A steel post carries the end of a rope beam, but stands 100 mm to one side of the beam's line, so the load tries to tip it away from the wall behind. This part links post and wall.

- Post: 100 mm square tube with 10 mm outer corner radii.
- Wall side: a steel plate 280 mm wide and 140 mm high, parallel to the post's face and 125 mm from it. Its anchors sit 105 mm to each side of the centre line.
- Height: 2,545 mm above the post's foot.
- Load: 16 kN down on the beam, which varies with every ride.
- Dry indoor hall; two needed a year.

The tipping moment is 16 kN x 100 mm. Over 2,545 mm of height that is a pull of only 0.6 kN, so strength doesn't set the section; the joints do.

A post 100 mm wide with 10 mm corners has a flat of 80 mm. An 80 mm square tube just covers it and can be welded all round. It also leaves 65 mm from its side to each anchor's centre, enough for a socket.

I use S235 tube with a 5 mm wall, sawn square to 125 mm, welded at both ends and painted. Welding shuts the tube, so a 6 mm hole at mid-length lets the air out.

The part in build123d (millimetres):

```python
"""Post stay."""

from collections import defaultdict
from typing import NamedTuple
from build123d import *

STAY_L = 125
BASE_TIE = (80, 5)
PITCH = {3: 0.5, 5: 0.8, 6: 1, 8: 1.25, 10: 1.5, 12: 1.75, 16: 2, 20: 2.5}
Y = Vector(0, 1, 0)
Z = Vector(0, 0, 1)
ON = (Align.CENTER, Align.CENTER, Align.MIN)


def facing(at, way, x_dir=None):
    return Plane(Vector(at), z_dir=Vector(way), x_dir=x_dir).location


class Bore(NamedTuple):
    """A drilled hole. A tapped one has its thread's size as d, and if it is blind, is drilled three pitches past its thread."""
    at: Vector
    along: Vector
    d: float
    depth: float
    tapped: bool = False
    blind: bool = False
    reamed: bool = False


def drill(holes):
    kinds = defaultdict(list)
    for hole in holes:
        kinds[hole[2:6]].append(facing(hole.at, hole.along))
    for (d, depth, threaded, blind), places in kinds.items():
        with Locations(*places):
            Cylinder(d / 2, depth, align=ON, mode=Mode.SUBTRACT)
            if blind and threaded:
                Cylinder((d - PITCH[d]) / 2, depth + 3 * PITCH[d], align=ON, mode=Mode.SUBTRACT)


def hollow(w, wall):
    with BuildSketch() as sketch:
        RectangleRounded(w, w, 2 * wall)
        RectangleRounded(w - 2 * wall, w - 2 * wall, wall, mode=Mode.SUBTRACT)
    return sketch.sketch


def vent(width, wall, z):
    """Lets the air out of a hollow section that is welded shut."""
    return [Bore(Vector(0, width / 2, z), -Y, 6, wall + 1)]


section = hollow(*BASE_TIE)
length = STAY_L
holes = vent(*BASE_TIE, STAY_L / 2)

with BuildPart() as part:
    extrude(section, length, dir=Z)
    drill(holes)

result = part.part
```
